Design the beam that joins one rotor of a spraying drone to its centre frame. Distances run along the beam from the motor's axis.

- A motor housing grips a 25 mm round between 42 and 88 mm. A fixed 3 mm pin enters from below at 64 mm.
- Two frame clamps, bored 25.05 mm and 12 mm wide, have their middles at 352 and 408 mm. An M3 screw tip enters from above at 407 mm.
- The rotor pulls up with 86 N and twists back with 2.5 N m about the motor's axis.
- Two 3.5 mm supply leads and a 2 mm signal lead run inside, out of the spray. Their largest plug is 15.6 × 8 mm.
- The beam slides out of the frame for repair.
- 240 a year.

Bending at the outer clamp decides this part. From the motor to that clamp's edge is 346 mm, so the moment is 86 × 346 = 29.8 N m.

A drawn 6061-T6 tube of 25 × 1 mm has a section modulus of 435 mm³, which gives 68 MPa, well under its yield. The motor rises 3 to 4 mm at full thrust. The tube's 23 mm bore passes the plug, whose diagonal is 17.5 mm.

The tube is only sawn, drilled and anodised. It is 380 mm long: it starts at 42 mm in the housing and ends at 422 mm, 8 mm past the inner clamp.

Two 3.3 mm holes go through one wall each: the lower wall for the housing's pin, the upper wall for the frame's screw. They fix the motor's angle and stop the tube sliding out. Neither lies at the outer clamp, where the bending is greatest.

CAD program (OpenSCAD, mm):

```openscad
// Arm. The outer end is at the origin, and the tube runs toward -x.

$fn = 96;

MOTOR_R = 540;
DIHEDRAL = 6;
ARM_D = 25;
ARM_WALL = 1;
ARM_L = 380;
ARM_END = 42;
CLAMP_R = [134, 190];
PIN_HOLE = 3.3;
SLOPE = tan(DIHEDRAL);
POD_PIN_X = -64;
ARM_POD_HOLE = ARM_END + POD_PIN_X;
ARM_ROOT_HOLE = ARM_END - (MOTOR_R - CLAMP_R[0]) / cos(DIHEDRAL) + SLOPE * (ARM_D - ARM_WALL) / 2;
eps = 0.01;

module tube() {
    rotate([0, -90, 0])
        difference() {
            cylinder(d = ARM_D, h = ARM_L);
            translate([0, 0, -eps])
                cylinder(d = ARM_D - 2 * ARM_WALL, h = ARM_L + 2 * eps);
        }
}

difference() {
    tube();
    // The pod pin goes through the lower wall, the root pin through the upper wall.
    translate([ARM_POD_HOLE, 0, -ARM_D])
        cylinder(d = PIN_HOLE, h = ARM_D);
    translate([ARM_ROOT_HOLE, 0, 0])
        cylinder(d = PIN_HOLE, h = ARM_D);
}
```
